- Floor of a diffusion pump: it holds 250 ml of silicone oil about 16 mm deep and passes heat into it. The oil boils near 220 °C under vacuum.
- Datum: underside and pump axis; angles anticlockwise from the backing arm.
- Heater below: flat plate, 125 mm across, 1,350 W, pressed on with 1 kN by a central M8 stud.
- Boiler tube above: 154 × 2 mm, lower end at 20.5 mm.
- Jet stack: its 125 mm foot stands on the floor over three pegs with 4 mm shanks, 61.9 mm from the axis at 70°, 180° and 290°.
- Chimney: 40 mm tube, to be kept central. An 8 mm tie rod stands inside it.
- Drain tube: 14 mm with 8 mm bore, at 45°, axis at 10 mm, ending 74 mm from the pump axis. Oil must run out through it.
- 1 bar from outside.
- Needed: 300 a year.

Heat has to pass a flat face that stays flat, so the boiler is turned from solid 304L with an 8 mm floor. The heater gives 1,350 / (π × 62.5²) = 0.11 W/mm². At 0.016 W/mm·K the floor then costs 0.11 × 8 / 0.016 = 55 K, so I make it no thicker.

- **Depth used:** the peg holes stay blind with about 2 mm left below them. A well 3 mm deep centres the chimney with 0.35 mm of play all round.
- **Rim:** the wall rises to a socket for the boiler tube. Its lip is 1.6 mm thick, near the tube's 2 mm, and the weld lies 24.5 mm above the heater face, where its shrinkage does less harm.
- **Sloping inside:** the wall thickens from the socket down to the floor. That leaves metal for a 3 mm deep seat for the drain tube.
- **Gutter:** the drain bore cuts 2 mm below the floor, so the oil outside the well runs out.

The part in CadQuery (millimetres):

```python
"""Boiler."""

from math import cos, radians, sin, tan
import cadquery as cq

WALL = 2
WELD_PLAY = 0.5
TUBE_PLAY = 0.8
BOILER_R = 77
TUBE_Z = 66
BEAD_R, BEAD_H = 79, 5
SHIELD_Z = 1
DIMPLE = 5.5  # depth of the dimple for the screw head in the heat shield below the heater
LONG_NUT_H = 20
CLAMP_T = 4
HEATER_H = 12
CLAMP_SPRINGS, CLAMP_SPRING_H = 3, 1  # 1.25 high when free; they keep 1 kN on the heater
LONG_NUT_Z = SHIELD_Z + DIMPLE
CLAMP_Z = LONG_NUT_Z + LONG_NUT_H + CLAMP_SPRINGS * CLAMP_SPRING_H
HEATER_Z = CLAMP_Z + CLAMP_T
BOILER_Z = HEATER_Z + HEATER_H
FLOOR_T, FLOOR_R, WELL = 8, 66, 3  # the well centres the chimney
FLOOR_Z = BOILER_Z + FLOOR_T
DRAIN_AZ = 45
DRAIN_Z = FLOOR_Z + 2
DRAIN_D, DRAIN_WALL, DRAIN_SEAT, GUTTER_L = 14, 3, 74, 11  # the tube carries an upright pipe with two oil plugs, and bears 45 Nm as they are tightened
DRAIN_BORE = DRAIN_D - 2 * DRAIN_WALL
JET_T = 1.2
JET_PLAY = 0.35
JET_FOOT_R = 62.5
PEGS = (70, 180, 290)
PEG_D = 4
PEG_HOLE_L = 4.5
CHIMNEY_D = 40


def radial(azimuth, r, z):
    """A place whose z axis points away from the pump's axis, with y up."""
    c, s = cos(radians(azimuth)), sin(radians(azimuth))
    return cq.Plane(origin=(r * c, r * s, z), xDir=(-s, c, 0), normal=(c, s, 0))


def turned(*points):
    return cq.Workplane("XZ").polyline(points).close().revolve(360, (0, 0, 0), (0, 1, 0))


def drilled(d, depth):
    """A blind hole below z = 0 that ends in a 140 degree point."""
    return turned((0, 0), (d / 2, 0), (d / 2, -depth), (0, -depth - d / 2 * tan(radians(20))))


seat, socket, well = TUBE_Z - BOILER_Z, BOILER_R + TUBE_PLAY / 2, CHIMNEY_D / 2 + JET_PLAY
foot, rim = seat - 1, seat - 1 + BEAD_H
boiler = turned((0, 0), (BOILER_R - 1, 0), (BOILER_R, 1), (BOILER_R, foot), (BEAD_R, foot), (BEAD_R, rim), (socket, rim),
                (socket, seat), (BOILER_R - WALL, seat), (FLOOR_R, FLOOR_T), (well + 1, FLOOR_T), (well, FLOOR_T - 1),
                (well, FLOOR_T - WELL), (0, FLOOR_T - WELL))
boiler = boiler.edges("%CIRCLE").edges(cq.selectors.RadiusNthSelector(-1)).fillet(1)

peg_hole = (
    cq.Workplane("XY").circle(PEG_D / 2).extrude(-PEG_HOLE_L)
    .union(drilled(PEG_D - 0.2, PEG_HOLE_L + 0.5))
    .translate((JET_FOOT_R - JET_T / 2, 0, FLOOR_T))
)
for a in PEGS:
    boiler = boiler.cut(peg_hole.rotate((0, 0, 0), (0, 0, 1), a))

drain = radial(DRAIN_AZ, DRAIN_SEAT, DRAIN_Z - BOILER_Z)  # the bore cuts a gutter into the floor
boiler = boiler.cut(cq.Workplane(drain).circle((DRAIN_D + WELD_PLAY) / 2).extrude(5))
boiler = boiler.cut(cq.Workplane(obj=drilled(DRAIN_BORE, GUTTER_L).val().moved(drain.location)))

result = boiler
```
